A small plug-in power monitor is drawn out of a server rack by this part, with finger and thumb, at up to 50 N. It is fixed to the monitor's 1.5 mm front plate from behind, through two 2.4 mm holes one above the other, 26 mm apart. The plate's edge is 4.9 mm to the left of the holes' line, and a lamp begins 6.1 mm to the right of it. In front there is free space. It is touched by hand, in dry rooms, and 500 are needed a year.

The strip beside the lamp is 11 mm wide, which rules out a knob but takes a thin bow. I bend it from 4 mm stainless rod, which needs no coating where fingers rub.

The legs are 26 mm apart to suit the holes, so 22 mm is free between them, and the bow stands 20 mm out to its middle, which leaves 18 mm behind it for a fingertip. The corners have a 6 mm radius, one and a half times the rod, and the legs stay straight beyond them so that the ends can be clamped for drilling.

Each end is drilled 1.6 mm, 7 deep, and tapped M2 for 5 mm. M2 leaves a 1 mm wall around the thread. A pull of 50 N puts 25 N on each screw, about 12 MPa. Tumbling takes the burrs off the ends.

The model, in CadQuery:

```python
"""Handle."""

import cadquery as cq

HANDLE_SPAN = 26
HANDLE_OUT = 20
HANDLE_D = 4
HANDLE_R = 6
HANDLE_THREAD, HANDLE_TAP, HANDLE_DRILL, HANDLE_CORE = 2, 5, 7, 1.6

path = (
    cq.Workplane("YZ")
    .moveTo(0, 0)
    .lineTo(-HANDLE_OUT + HANDLE_R, 0)
    .tangentArcPoint((-HANDLE_OUT, HANDLE_R), relative=False)
    .lineTo(-HANDLE_OUT, HANDLE_SPAN - HANDLE_R)
    .tangentArcPoint((-HANDLE_OUT + HANDLE_R, HANDLE_SPAN), relative=False)
    .lineTo(0, HANDLE_SPAN)
    .wire()
)
handle = cq.Workplane("XZ").circle(HANDLE_D / 2).sweep(path)

for d, deep in ((HANDLE_THREAD, HANDLE_TAP), (HANDLE_CORE, HANDLE_DRILL)):
    holes = (
        cq.Workplane("XZ")
        .pushPoints([(0, 0), (0, HANDLE_SPAN)])
        .circle(d / 2)
        .extrude(deep)
    )
    handle = handle.cut(holes)

result = handle
```
